Under the seat of a one-person aircraft, a removable floor covers the battery and passes the seat's load on. It lies at z 443 on two ledges, from 195 to 223 mm either side of the centre, and on rubber strips 30 wide at 127 mm either side, between a front floor ending at x 1074 and a bulkhead at x 1592. Four M10 seat bolts pass through at x 1259 and 1455, 207 either side; a cover's two M5 screws come down at x 1092, 52 either side. Bearing supports stand outside 195 mm as far as x 1093 at this height, the ledges start behind them at x 1115, cables rise behind x 1515 across a width of 216, and the passenger weighs 100 kg, at up to 3 g. Twenty a year.

The floor must come out for every battery change, so it should be one light, flat piece. The rubber strips support it between the ledges and leave a free span of only 224 mm in the middle. With the seat on top, 2 mm of 5052 is enough, and laser cutting gives the whole outline in one step.

It measures 515 × 446 mm, which leaves 2 mm in front and 1 mm behind to drop it in. The front corners are cut back to 194 from the centre, to pass the bearing supports. A notch 226 wide in the rear edge, from x 1515, lets the cables rise; its corners are rounded at 10 mm.

The seat bolts clamp the floor through four 11 mm holes, so it needs no screws of its own. Two 6.4 mm holes take pressed-in M5 nuts for the cover, since nobody can reach underneath with a spanner.

CAD program (build123d, mm):

```python
"""Rear floor. Its underside is drawn on z = 0, and lies at z 443 in the aircraft; x and y are the aircraft's."""

from build123d import *

LEFT, RIGHT = SIDES = (-1, 1)
FRONT_AXIS, REAR_AXIS = AXES = ((925, 555), (1745, 515))
KEEL_Y = 215
KEEL_W = 40
SHEET = 2
BULKHEAD_X = 1592
FLOOR_Z = 445
FLOOR_HALF = 223
FRONT_FLOOR_T = 3
PEDESTAL_GAP = (735, 1115)  # the floor's sides and the ledges leave this length free for the bearing supports
FLOOR_SCREWS = (645, 710)
FLOOR_SCREW_Y = 207
FLOOR_JOINT_X = 1075
LAP_X = 1455
GUARD_X = (1122, BULKHEAD_X)
COVER_R = 73
COVER_FOOT = 24
COVER_SCREW_Y = 52
SLOT_CORNER = 10
SEAT_HEEL_X = 1515
CHANNEL_W = 216
CLINCH_NUTS = {5: (8.7, 2, 6.4), 6: (11, 4, 8.7)}  # body, height, hole
CLEAR = {3: 3.4, 4: 4.5, 5: 5.5, 6: 6.6, 8: 9, 10: 11}


def span(x0, x1, y0, y1):
    """A rectangle between these limits."""
    return Face.make_rect(abs(x1 - x0), abs(y1 - y0)).moved(Location(((x0 + x1) / 2, (y0 + y1) / 2)))


def about(middle, *offsets):
    return [middle + side * offset for side in SIDES for offset in offsets]


FLOOR_HOLES = [(x, side * FLOOR_SCREW_Y) for x in FLOOR_SCREWS for side in SIDES]
SEAT_HOLES = [(x, side * FLOOR_SCREW_Y) for x in (sum(GUARD_X) - LAP_X, LAP_X) for side in SIDES]
FRONT_FLOOR_Z = FLOOR_Z - SHEET + FRONT_FLOOR_T
COVER_X = (FRONT_AXIS[0] - COVER_R, FLOOR_JOINT_X + 2 * SHEET)
COVER_SCREWS = [(x + side * (COVER_FOOT + SHEET) / 2, y, z) for x, side, z in zip(COVER_X, SIDES, (FRONT_FLOOR_Z, FLOOR_Z)) for y in about(0, COVER_SCREW_Y)]
front = FLOOR_JOINT_X
rear = BULKHEAD_X
notch = SEAT_HEEL_X
t = SHEET

with BuildPart() as floor:
    with BuildSketch():
        add(span(front + 1, rear - 1, -FLOOR_HALF, FLOOR_HALF))
        with Locations([(sum(PEDESTAL_GAP) / 2, y) for y in about(0, KEEL_Y + KEEL_W / 2)]):
            RectangleRounded(PEDESTAL_GAP[1] - PEDESTAL_GAP[0], 2 * (KEEL_W + 1), KEEL_W / 4, mode=Mode.SUBTRACT)
        with Locations((rear, 0)):
            RectangleRounded(2 * (rear - notch), CHANNEL_W + SLOT_CORNER, SLOT_CORNER, mode=Mode.SUBTRACT)
        for holes, d in ((FLOOR_HOLES, CLEAR[6]), (SEAT_HOLES, CLEAR[10]), ([hole[:2] for hole in COVER_SCREWS], CLINCH_NUTS[5][2])):
            with Locations(holes):
                Circle(d / 2, mode=Mode.SUBTRACT)
    extrude(amount=t)

result = floor.part
```
